To make the tip of a wooden thumb curl as the thumb bends, a guide bar joins a fixed key at the thumb's base to a key in the tip, 61.5 mm apart. Both keys are 4.2 × 3 mm and turn in the bar, in a lane 4.5 mm wide; a third key of the same section also crosses the lane, and comes nearest with the thumb open, when it lies 48 mm along the bar and 9 mm to one side of its centre line. The pull in the bar reaches 16 N, the pivots are only waxed, and 3,000 are made a year.

Sixteen newtons is little for wood, so the bar is shaped by its eyes and its lane. I take 4 mm birch plywood, which leaves 0.5 mm in the 4.5 mm lane, and cut it by laser.

A 4.2 × 3 mm key measures 5.16 mm over its corners. Holes of 5.4 mm let it turn with 0.24 mm of play, which matters because play here shows at the thumb's tip. The eyes have a 4.5 mm radius, so 1.8 mm of wood surrounds each hole.

Between them the waist is 5.6 mm wide, and 4.4 mm just before the tip's eye. The narrowest place is beside each hole, where two walls of 1.8 mm carry the pull: the direct stress there is 16 / (2 × 1.8 × 4) = 1.1 MPa.

The waist also bows 1.5 mm away from the third key. A straight bar would clear that key too; the bow raises the gap to about 5 mm. It also sets the waist 1.5 mm off the line of pull, which adds a bending stress of 16 × 1.5 / (4 × 5.6² / 6) = 1.15 MPa to the direct 16 / (5.6 × 4) = 0.71 MPa. Together that is 1.86 MPa, still little for birch plywood.

CAD program (CadQuery, mm):

```python
"""Thumb guide bar."""

import cadquery as cq

THUMB_T = 4
KEY_HOLE = 5.4
EYE = 4.6
THUMB_GUIDE = 61.5


def guide_bar(length, thickness, bow):
    """bow: how far its waist bends toward +Y, away from the third key that crosses the lane."""
    waist = ((8, 2.8, 0, 10), (length - 16, 2.8, bow, 30), (length - 6, 2.2, bow / 2, 4))
    upper, lower = ([(x, shift + side * half) for x, half, shift, r in waist] for side in (1, -1))
    piece = (
        cq.Workplane("XY")
        .polyline([(0, 4.2), *upper, (length, 4.2), (length, -4.2), *reversed(lower), (0, -4.2)])
        .close()
        .extrude(thickness)
    )
    for x, half, shift, r in waist:
        corners = cq.selectors.BoxSelector((x - 0.1, -5, -1), (x + 0.1, 5, thickness + 1))
        piece = piece.edges("|Z").edges(corners).fillet(r)

    ends = cq.Workplane("XY").pushPoints([(0, 0), (length, 0)])
    eyes = ends.circle(EYE - 0.1).extrude(thickness)
    bores = ends.circle(KEY_HOLE / 2).extrude(thickness)
    return piece.union(eyes).cut(bores)


def make_thumb_guide_bar():
    return guide_bar(THUMB_GUIDE, THUMB_T, bow=1.5)


result = make_thumb_guide_bar()
```
